Design the hollow shaft of a robot joint's motor, which turns at up to 3,220 rpm and passes 6.4 N m lasting, about 9 N m at peak, to a reducer's wave generator, while a cable tube of 28 mm outside diameter runs through it. With zero at the wave generator's front face, it carries: a lip seal for a 35 mm track from −9.5 to −5.5 mm; the wave generator, bore 42 mm with a 6 mm key, to 19 mm; a 50 mm shaft seal from 46.5 to 50.5 mm; a 50 × 65 × 7 mm bearing from 52 mm; a magnet ring, bore 54 mm, from 70 to 92 mm; a second such bearing from 105.5 mm; a keyed brake disc, bore 42 mm, from 112.5 to 134.5 mm; and a code ring, bore 40 mm, from 138.5 to 142.5 mm. The front seal sees grease, and the yearly need is 400.

The torque is small. Seal wear and fits decide the material. At 3,220 rpm the 35 mm track runs at 5.9 m/s under its lip, and the 50 mm journal at 8.4 m/s under its seal, so I take 42CrMo4, which can be hardened and ground in both places. The shaft is turned, its keyseats are milled, both seals' running surfaces are induction-hardened, and journals and track are ground.

Diameters rise from both ends toward a 58 mm collar, so every part slides on from its own side. The magnet ring stops against that collar. The front bearing stops on a 53 mm shoulder, and the rear one on the end of the magnet seat.

The wave generator is held between the 50 mm journal's shoulder and a circlip in a 39.5 mm groove. A second circlip keeps the brake disc.

The 30 mm bore leaves 1 mm round the cable tube. Under the keyseats 2.4 mm of wall remains. A lead-in at the front end spares the front seal's lip at assembly. The 50 mm seal's lip must climb from the 42 mm nose over the journal's edge, where a chamfer of only 0.5 mm at 45° would start at 49 mm and could cut it. So that edge has a 20° lead-in from 47 mm diameter, 4.1 mm long. It ends 23 mm short of the seal, and leaves the wave generator a shoulder 2.5 mm wide to stop on.

The part in build123d (millimetres):

```python
"""Rotor shaft L. The wave generator's front face, which is the brief's zero, lies at z = -56 here; z runs the same way."""

from dataclasses import dataclass
from functools import cache
from build123d import *

@dataclass(frozen=True)
class Size:
    """One size of joint. Its origin is where the port's axis meets the barrel's; +z points to the cap, +x to the port."""

    name: str
    barrel: float  # housing: outside diameter
    neck: float  # diameter of the output neck and of the port
    taper: tuple  # z of the cone from the neck up to the barrel
    seam: float  # z of the output flange's shoulder
    port: float  # x of the port's face
    rim: float  # z of the slanted rim on the axis
    top: float  # z of the cap's face
    wall: float
    neck_bore: float
    step: float  # z where the neck's bore ends
    spigot: float  # the output flange enters the next port on this diameter
    spigot_l: float
    spigot_bore: float
    band: float  # width of the flat ring over a seam's screws
    seam_m: int  # radial screws of a seam: thread, length, angle either side of each land between the circular spline's screws, washer, and N m to tighten
    seam_l: int
    seam_fan: float
    seam_washer: tuple
    seam_nm: float
    cord: float  # O-ring in the neck
    gear: int  # strain wave unit, catalogue sizes: size, ratio, seat, outer ring, circular spline, wave generator
    ratio: int
    seat: float
    ring: float
    ring_h: float
    ring_pcd: float
    ring_screws: tuple  # number, thread, length
    pilot: float  # recess in the hat's brim
    spline: float
    spline_h: float
    spline_pcd: float
    spline_screws: tuple
    wave: float
    wave_h: float
    mean: int  # N m that the unit bears as the mean of a cycle, and at starts and stops
    peak: int
    cup: float  # motor: housing, stator, end turns, magnet ring
    stator: float
    stator_l: float
    turns: float
    magnet: float
    bearing: tuple  # number, bore, outside, width
    tube_bearing: tuple
    nose: float  # both ends of the rotor shaft
    nose_seal: tuple  # lip seal between rotor shaft and output flange: track and outside
    circlip: tuple  # DIN 471: groove's diameter and width, ring's thickness
    key: int
    bore: float
    brake: float
    brake_h: float
    post_m: int  # standoffs under the drive board, the cable plate and the cap
    posts: tuple
    fork: float  # x of the root of the cable plate's arm that passes the motor's plug
    board: float
    sink: tuple  # bar of the heat block under the bridge
    feed: float  # diameter of the 48 V cores that come in
    wire: float  # of those that go on, and of the motor's: 10, 4 and 1.5 mm2
    pins: float  # power plugs: pitch, width and current
    plug_w: float
    plug_amps: int
    lead_r: float  # where the motor's stands
    watts: int
    motor_nm: float  # lasting torque of the motor, and its current
    amps: int
    brake_nm: float
    dowel: tuple  # diamond pins, diameter and length: two clock the outer ring, two the output flange
    grams: tuple  # reducer, motor, brake

    rated = property(lambda s: min(s.mean, int(s.motor_nm * s.ratio * EFFICIENCY)))
    end = property(lambda s: s.seam + 1)  # the neck's end
    rebate = property(lambda s: s.neck - 2 * REBATE)
    seam_wall = property(lambda s: (s.rebate - s.spigot) / 2)
    seam_sink = property(lambda s: s.seam_m + s.seam_washer[1] + 0.2)  # the screws' heads and washers lie in a slot, each on a flat
    seam_slot = property(lambda s: s.seam_washer[0] + 0.5)
    seam_seat = property(lambda s: s.rebate / 2 - s.seam_sink)
    room = property(lambda s: s.barrel - 2 * s.wall)
    throat = property(lambda s: s.spline + 3)
    face = property(lambda s: s.seat - s.spline_h)  # the circular spline's face
    web = property(lambda s: s.face - WEB)
    brim = property(lambda s: s.seat + s.ring_h)  # the flexspline's brim
    hub = property(lambda s: s.bearing[2] + 8)
    floor = property(lambda s: s.brim + CUP_FLANGE)
    spring_z = property(lambda s: s.floor - s.bearing[3] - SPRING_H)
    stack = property(lambda s: (s.floor + 2 + s.turns, s.floor + 2 + s.stator_l - s.turns))
    back = property(lambda s: s.floor + s.stator_l + 7)  # the motor housing's rear face
    notch = property(lambda s: 4 * s.wire + 2)
    deck = property(lambda s: s.back + END_PLATE)
    brake_z = property(lambda s: s.deck - BRAKE_PILOT)
    rear_z = property(lambda s: s.brake_z - s.bearing[3])  # the locating bearing
    brake_top = property(lambda s: s.brake_z + s.brake_h)
    post_pcd = property(lambda s: (s.cup + s.stator) / 2)
    board_z = property(lambda s: s.deck + s.posts[0])
    sink_y = property(lambda s: (s.brake + s.sink[1]) / 2 + 1)
    sink_h = property(lambda s: s.posts[0] - GAP_PAD[1])
    board_top = property(lambda s: s.board_z + BOARD_T)
    plate_z = property(lambda s: s.board_top + s.posts[1])
    cap_seat = property(lambda s: s.plate_z + CABLE_PLATE_T + s.posts[2])
    tube = property(lambda s: s.bore - 2)
    tube_bore = property(lambda s: s.tube_bearing[1] - 3)
    diamond = property(lambda s: (s.dowel[0], s.dowel[1] // 2, s.dowel[1] // 2))
    tube_z = property(lambda s: (s.web, s.brake_top + ENCODER_H))
    wave_z = property(lambda s: s.face + 3)
    shaft_z = property(lambda s: (s.wave_z - CIRCLIP_LAND - SEAL_TRACK, s.brake_top + CIRCLIP_LAND + CODE_RING))
    grooves = property(lambda s: ((s.wave_z - s.circlip[1], s.wave_z), (s.brake_top, s.brake_top + s.circlip[1])))
    keys = property(lambda s: ((s.wave_z + s.wave_h / 2, (s.wave_h - 3) // 2 * 2), (s.brake_z + s.brake_h / 2, s.brake_h - 6)))


LARGE = Size("L", barrel=210, neck=180, taper=(-66, -54), seam=-92, port=122, rim=95, top=138,
             wall=6, neck_bore=166.2, step=-60, spigot=150, spigot_l=15, spigot_bore=114, band=16, seam_m=6, seam_l=25, seam_fan=5, seam_washer=(13, 1.6), seam_nm=15, cord=3,
             gear=45, ratio=161, seat=-40, ring=190, ring_h=37, ring_pcd=180, ring_screws=(18, 6, 55), pilot=158,
             spline=155, spline_h=19, spline_pcd=140, spline_screws=(12, 8, 30), wave=114, wave_h=19, mean=819, peak=1147,
             cup=166, stator=150, stator_l=40, turns=9, magnet=96, bearing=(6810, 50, 65, 7), tube_bearing=(6705, 25, 32, 4), nose=42, nose_seal=(35, 45), circlip=(39.5, 1.85, 1.75), key=6, bore=30,
             brake=96, brake_h=22, post_m=4, posts=(40, 7, 12), fork=0, board=172, sink=(50, 30), feed=6, wire=6, pins=14, plug_w=13, plug_amps=85, lead_r=61,
             watts=2200, motor_nm=6.4, amps=51, brake_nm=8, dowel=(6, 16), grams=(6900, 2400, 950))
EFFICIENCY = 0.8
WEB = 19
CUP_FLANGE = 6
END_PLATE = 8
BOARD_T = 2
CABLE_PLATE_T = 2
BRAKE_PILOT = 1.5
CIRCLIP_LAND = 4
CODE_RING = 4
SEAL_TRACK = 7
GAP_PAD = (3, 2.5)  # under the bridge, free and squeezed
REBATE = 1.2
ENCODER_H = 18
SPRING_H = 1.5
SLIP = 0.04
BOND = 0.06
TIGHT = 0.012
RING_BOND = 0.03  # on diameter, for the retaining compound under a code ring
X = Vector(1, 0, 0)
Z = Vector(0, 0, 1)


def steps(z, *rows, inside=False, edge=0.5):
    """One side of a turned outline as (radius, z), from z through rows of (diameter, end) or (diameter, end, diameter there). Outer corners are chamfered."""
    way, line = -1 if inside else 1, []
    for d, end, *last in rows:
        line += [p for p in ((d / 2, z), ((last or [d])[0] / 2, end)) if p not in line[-1:]]
        z = end
    points = [Vector(line[0][0] - way * 9, line[0][1]), *map(Vector, line), Vector(line[-1][0] - way * 9, z)]
    out = []
    for a, b, c in zip(points, points[1:], points[2:]):
        u, v = (b - a).normalized(), (c - b).normalized()
        cut = min(edge, 0.45 * (b - a).length, 0.45 * (c - b).length)
        out += [b - u * cut, b + v * cut] if edge and way * u.cross(v).Z > 0.95 else [b]
    return [(round(p.X, 4), round(p.Y, 4)) for p in out]


def turn(outside, inside=None, plane=Plane.XY, mode=Mode.ADD):
    """Revolves an outline about the plane's z."""
    inside = inside or [(0, outside[0][1]), (0, outside[-1][1])]
    section = Face(Wire.make_polygon([plane.from_local_coords((r, 0, z)) for r, z in outside + inside[::-1]]))
    revolve(section, Axis(plane.origin, plane.z_dir), mode=mode)


def sleeve(outer, inner, z0, z1, edge=0.5, **how):
    turn(steps(z0, (outer, z1), edge=edge), steps(z0, (inner, z1), inside=True, edge=edge) if inner else None, **how)


def rotor_shaft_outline(s, stock=0):
    """Track of the lip seal with its lead-in, nose for the wave generator, journal with the shaft seal's lead-in, collar and seat of the magnet ring, journal, tail for the brake, seat of the code ring."""
    bore, (start, end) = s.bearing[1], s.shaft_z
    track, nose, journal = s.nose_seal[0] + 2 * stock, s.nose - SLIP + 2 * stock, bore + TIGHT + 2 * stock
    return (steps(start, (s.nose_seal[0] - 1.2, start + 1.5 + 2.5 * stock, track), (track, start + SEAL_TRACK), (nose, s.wave_z + s.wave_h), (bore - 3, s.wave_z + s.wave_h + 4.1 + 2.7 * stock, journal), (journal, s.floor), (bore + 3, s.stack[0] - 3), (bore + 8, s.stack[0]),
                  (bore + 4 - BOND, s.rear_z), (journal, s.brake_z - 0.3), (nose, end - CODE_RING), (s.nose - 2 - RING_BOND + 2 * stock, end)),
            steps(start, (s.bore, end), inside=True))


def key_seat(s):
    """x of a keyseat's floor."""
    return s.nose / 2 - 0.6 * s.key


@cache
def make_rotor_shaft(s):
    with BuildPart() as shaft:
        turn(*rotor_shaft_outline(s))
        for groove in s.grooves:
            sleeve(s.nose + 1, s.circlip[0], *groove, edge=0, mode=Mode.SUBTRACT)
        for z, length in s.keys:
            with BuildSketch(Plane((key_seat(s), 0, z), x_dir=Z, z_dir=X)):
                SlotOverall(length, s.key)
            extrude(amount=s.key, mode=Mode.SUBTRACT)
    return shaft.part


result = make_rotor_shaft(LARGE)
```
